A wafer stage's table must be locked once the sample is in place, without being pushed off position. A thin steel blade on the table slides through this part, and a thumb screw clamps it.

Sizes in mm: outward from the saddle's left face, up from the stage bed's top, and along the face from midway between its threads.

- Saddle's face: two M3 threads 15 apart, 7 deep, 4 up.
- Blade: 14 to 15.5 up, reaching 15 out and 64 long. Its middle is 6.5 in front of the datum, and it travels 25.4 each way from there.
- The bed passes beneath, at height 0, as the saddle moves sideways.
- Thumb screw: bought, M4 with 16 of thread. At 0.2 N·m it presses with about 250 N.
- The blade must be clampable over its whole travel, and run free when released.
- Yearly need: 60.

The clamping force should close within this part and leave the table's ways alone. So the jaw is a C, with an anvil under the blade and the screw above it. The anvil lies 0.05 mm below the blade, which therefore runs free but hardly bends when clamped.

The jaw is milled from 6061-T6 and anodised black. The throat is 17.5 mm deep and clears the blade's edge by 2.5 mm. The screw stands 6 mm in front of the datum, near the middle of the blade's travel, so at either end it still bears about 6 mm inside the blade's end.

The back wall is the most heavily loaded section, 6.5 mm thick and 29 mm long. The screw acts 13.75 mm from its middle: 250 × 13.75/(29 × 6.5²/6) = 17 N/mm², plus 1.3 N/mm² of direct pull. That is little for this alloy.

Two M3 screws pass through the solid lower part into the saddle, with sunk heads. The underside stays 0.3 mm above the bed.

CAD program (OpenSCAD, mm):

```openscad
// Y lock jaw, drawn in the stage's frame: the saddle's left face is at x = -65 and outward is -x,
// the bed's top is at z = 8, and midway between the saddle's threads is y = -6.5, with the front toward -y.

$fn = 96;

GAP = 0.3;  // between sliding plates
CLEAR_M3 = 3.4;  // ISO 273
COUNTERBORE_M3 = 6;
STAGE_W = 130;
BED_TOP = 8;
TABLE_TOP = 22;
SIDE_SCREW_Z = 12;
Y_LOCK = [-72, -12.5];
Y_LOCK_D = 4;
Y_JAW_SPAN = [-21, 8];
Y_JAW_BACK = -89;
Y_JAW_TOP = 33;
Y_JAW_THROAT = -82.5;
Y_JAW_ROOF = 27;
Y_JAW_SCREWS_Y = [-14, 1];
Y_JAW_SUNK = 5;
JAW_BEVEL = 2;
eps = 0.01;

back = Y_JAW_BACK;
throat = Y_JAW_THROAT;
top = Y_JAW_TOP;
side = -STAGE_W / 2;
anvil = TABLE_TOP - 0.05;


// The block, drawn in y, z with its top edges bevelled.
module block() {
    low = Y_JAW_SPAN[0];
    high = Y_JAW_SPAN[1];
    translate([back, 0, 0])
        rotate([90, 0, 90])
            linear_extrude(side - back)
                polygon([
                    [low, BED_TOP + GAP],
                    [high, BED_TOP + GAP],
                    [high, top - JAW_BEVEL],
                    [high - JAW_BEVEL, top],
                    [low + JAW_BEVEL, top],
                    [low, top - JAW_BEVEL]
                ]);
}


// The mouth that the table's blade slides through.
module mouth() {
    translate([throat, Y_JAW_SPAN[0] - eps, anvil])
        cube([side - throat + eps, Y_JAW_SPAN[1] - Y_JAW_SPAN[0] + 2 * eps, Y_JAW_ROOF - anvil]);
}


// A screw hole along x, with its head sunk into the low end.
module counterbore(d, head_d, depth, sunk) {
    rotate([0, 90, 0]) {
        translate([0, 0, -eps])
            cylinder(d = d, h = depth + 2 * eps);
        translate([0, 0, -eps])
            cylinder(d = head_d, h = sunk + eps);
    }
}


difference() {
    block();
    mouth();
    translate([Y_LOCK[0], Y_LOCK[1], Y_JAW_ROOF - eps])
        cylinder(d = Y_LOCK_D, h = top - Y_JAW_ROOF + 2 * eps);
    for (y = Y_JAW_SCREWS_Y)
        translate([back, y, SIDE_SCREW_Z])
            counterbore(CLEAR_M3, COUNTERBORE_M3, side - back, Y_JAW_SUNK);
}
```
